- Passes a walking robot's weight from the ankle block to the foot, while the foot rocks ±25 degrees about a front-to-back axis.
- Datum: inner face of the ankle block's front wall, which is 3.45 mm thick. The peg goes in from inside; hole and recess in this wall are made to suit it.
- Behind the datum: the flat side of a servo, fitted afterwards, 0.2 mm away.
- In front: a 0.5 mm gap, then the foot's upright, 5 mm thick, of printed plastic, with a 13.6 mm bore round the rocking axis. A screwdriver has to pass this bore before the peg is in.
- Load: up to 65 N downward on the bore's floor, with the robot on its toes.
- No grease; 300 a year.

The peg slides dry on printed plastic, so I make it of acetal, turned from bar, which gives a smooth round surface that a print wouldn't.

It is a plain pin of 8 mm with a head of 11 mm. The pin is 8.45 mm long over all and reaches 4.5 mm into the upright, stopping 0.5 mm short of its front face. The load acts about 2.75 mm in front of the wall: 65 x 2.75 / 50 = 3.6 MPa of bending, which is little for acetal.

The wall's hole must lie 2.6 mm below the rocking axis, not on it: 13.6 / 2 - 8 / 2 - 0.2 = 2.6. The pin then hangs 0.2 mm over the bore's floor, however the foot rocks, and comes down on it under load. On the axis it would hang 2.8 mm over the floor, and the ankle would have to sag that far before the pin carried anything.

The head is 1.2 mm thick and lies in the wall's recess. The servo behind it keeps it from backing out, so there is no thread or clip. A 0.6 mm chamfer on the tip helps it find the bore.

The part in build123d (millimetres):

```python
"""Ankle peg. Comes down on the floor of the bore in the foot's front upright when the leg takes weight. The servo behind the wall traps its head.

Drawn standing on its head: z = 0 is the inner face of the ankle block's front wall, and z points forward, into the upright.
"""

from build123d import *

SERVO_W = 24.7
LEAD_IN = 0.6
POCKET_PLAY = 0.2
POCKET_HALF_W = SERVO_W / 2 + POCKET_PLAY
LUG_T = 5
ANKLE_FRONT = 16
PEG_D = 8
PEG_HEAD = (11, 1.2)
UPRIGHT_GAP = 0.5
PEG_L = ANKLE_FRONT - POCKET_HALF_W + UPRIGHT_GAP + LUG_T - 0.5

head_r, head_t = PEG_HEAD[0] / 2, PEG_HEAD[1]
with BuildPart() as part:
    with BuildSketch(Plane.XZ):
        Polygon((0, 0), (head_r, 0), (head_r, head_t), (PEG_D / 2, head_t), (PEG_D / 2, PEG_L - LEAD_IN), (PEG_D / 2 - LEAD_IN, PEG_L), (0, PEG_L), align=None)
    revolve(axis=Axis.Z)

result = part.part
```
